The arm's 6 mm lead must follow 250 degrees of shoulder swing. Guide it round the pitch drive, and close the trunk there. Datum: the drive's rear face and axis; z toward the arm, x down the trunk.

- Drive: 70 across, front at z 52, six M3 on 60, first at 30 degrees from x. A hub 39 across turns in front.
- Plug: on the +x side, 19 wide, up to z 15.4. The lead starts beside it.
- Disc turning with the arm: 73.4 inside, 85.4 outside, z 52.2 to 54.2. The lead rolls as a U between it and your part. The disc's web crosses the drive's front from z 55.
- Trunk shell: opening 90.2. Below it the side slopes from z 33 at x 42 to z 18 at x 90. It is 2 mm PA12, split along y 0; the nearest ribs are at y 44 on either side.
- Trunk frame: behind your part, up to z 1.

The upper arm rolls about a line along y at z 105, up to 10 degrees inward; its near side is 42.5 from its middle. It can knock inward about 60 mm below the axis, with up to 500 N. 200 a year, left and right.

A lead that rolls needs a smooth channel only slightly wider than itself. Mine is 6.8 mm wide, between radii 36.3 and 43.1, so the 6 mm lead can't lie beside itself. The disc shuts its open side.

The walls are 1.2 and 1.5 mm and the floor 1.6. Outside, 89.2 mm leaves 0.5 all round in the trunk's opening. Such a deep, thin channel with side openings suits powder printing in PA12.

A 2.5 mm lip lies on the drive's front and takes the six countersunk M3 screws. Its 52 mm bore clears the turning hub.

A notch spans the plug. A 7 mm slit lets the lead slip in sideways, because its plugs pass only through the bore. Next to the plug the outer wall is open, 68 wide and 8 high, so the lead can swing into the channel.

The ring takes none of the arm's knocks. Rolled in by 10 degrees, the arm would meet the rim of my 1.5 mm outer wall at x 44. A pad below wouldn't save it: 8 mm thick and 2 mm off the trunk's side, it would still be 14 mm short of the arm at x 60. Nor could the trunk's side back a thicker one: 250 N on each edge of its split, 44 mm from the ribs, makes 11 N m, and a strip 60 mm wide yields near 2 N m. So I draw no pad.

Instead, I ask the shoulder's designer for a metal stop between its bracket and the arm's yoke. It must end the inward roll at 8 degrees, which leaves 1.8 mm to the rim, and hold 500 N at 60 mm, or 30 N m. The controller's limit must then go from 10 to 7 degrees. The arm mustn't run until both are in: without the stop, a knock lands on this rim.

The model, in FreeCAD:

```python
"""Shoulder ring. Closes the torso round the pitch drive, on whose front it is screwed; a metal stop, which the shoulder still lacks, must keep the arm off its rim. x points down the torso."""

import math
import FreeCAD as App
import Part
from FreeCAD import Vector

CLEARANCE = {2: 2.4, 3: 3.4, 4: 4.5, 5: 5.5, 6: 6.6}  # ISO 273 medium
SUNK_HEAD = 2.24  # ISO 10642 head, in diameters
NEST = 0.2  # play of the drive's housing in this ring, on the diameter
SMALL = {
    "od": 70, "front": 52,
    "mount": 3, "front_circle": (60, 6, 30),
    "head": (19, 8, 6), "lug": (2, 6, 0, 13),  # XT30 2+2
}
LEADS = {"leg": 9, "waist": 9, "shank": 7, "arm": 6, "sensor": 5}  # outside diameters
BAND_END = 2.5
CHANNEL_R, CHANNEL_Z, SHOULDER_RING_R, SHOULDER_RING_Z = (36.3, 43.1), (2.8, 52.2), 44.6, (1.2, 54.2)
Z = Vector(0, 0, 1)


def polar(r, angle):
    return r * math.cos(math.radians(angle)), r * math.sin(math.radians(angle))


def bolt_circle(d, count=6, start=0):
    return [polar(d / 2, start + 360 * k / count) for k in range(count)]


def half_section(points):
    """A face in the XZ plane from its corners (r, z)."""
    corners = [Vector(r, 0, z) for r, z in points]
    return Part.Face(Part.makePolygon(corners + corners[:1]))


def block(x0, x1, y0, y1, z0, z1):
    return Part.makeBox(x1 - x0, y1 - y0, z1 - z0, Vector(x0, y0, z0))


(inner, outer), (low, high), floor, lip = CHANNEL_R, SHOULDER_RING_Z, CHANNEL_Z[0], SMALL["front"] + BAND_END
r, bore, plug, lead = SHOULDER_RING_R, (SMALL["od"] + NEST) / 2, SMALL["head"][0] / 2 + 0.5, LEADS["arm"] / 2 + 0.5

ring = half_section([
    (bore, low + 0.6), (bore + 0.6, low),
    (r - 0.6, low), (r, low + 0.6),
    (r, high - 1), (r - 1, high),
    (outer, high), (outer, floor), (inner, floor), (inner, lip),
    (26, lip), (26, SMALL["front"]), (bore, SMALL["front"]),
]).revolve(Vector(0, 0, 0), Z, 360)

# over the plug
ring = ring.cut(block(0, 2 * r, -plug, plug, 0, SMALL["lug"][3] + 3.5))

# where the lead swings from the plug into the channel
swing = block(0, 2 * r, -34, 34, floor, floor + 8)
swing = swing.cut(Part.makeCylinder((inner + outer) / 2, 10, Vector(0, 0, floor - 1)))
ring = ring.cut(swing)

# the loom passes the bore with its plugs, and this slit into the channel
ring = ring.cut(block(0, (inner + outer) / 2, -lead, lead, 0, lip))

# The screws that hold the drive by its front
hole_r = CLEARANCE[SMALL["mount"]] / 2
head_r = SUNK_HEAD * SMALL["mount"] / 2
sink = head_r - hole_r
for x, y in bolt_circle(*SMALL["front_circle"]):
    ring = ring.cut(Part.makeCylinder(hole_r, BAND_END, Vector(x, y, SMALL["front"])))
    ring = ring.cut(Part.makeCone(hole_r, head_r, sink, Vector(x, y, lip - sink)))

result = ring.removeSplitter()
Part.show(result)
```
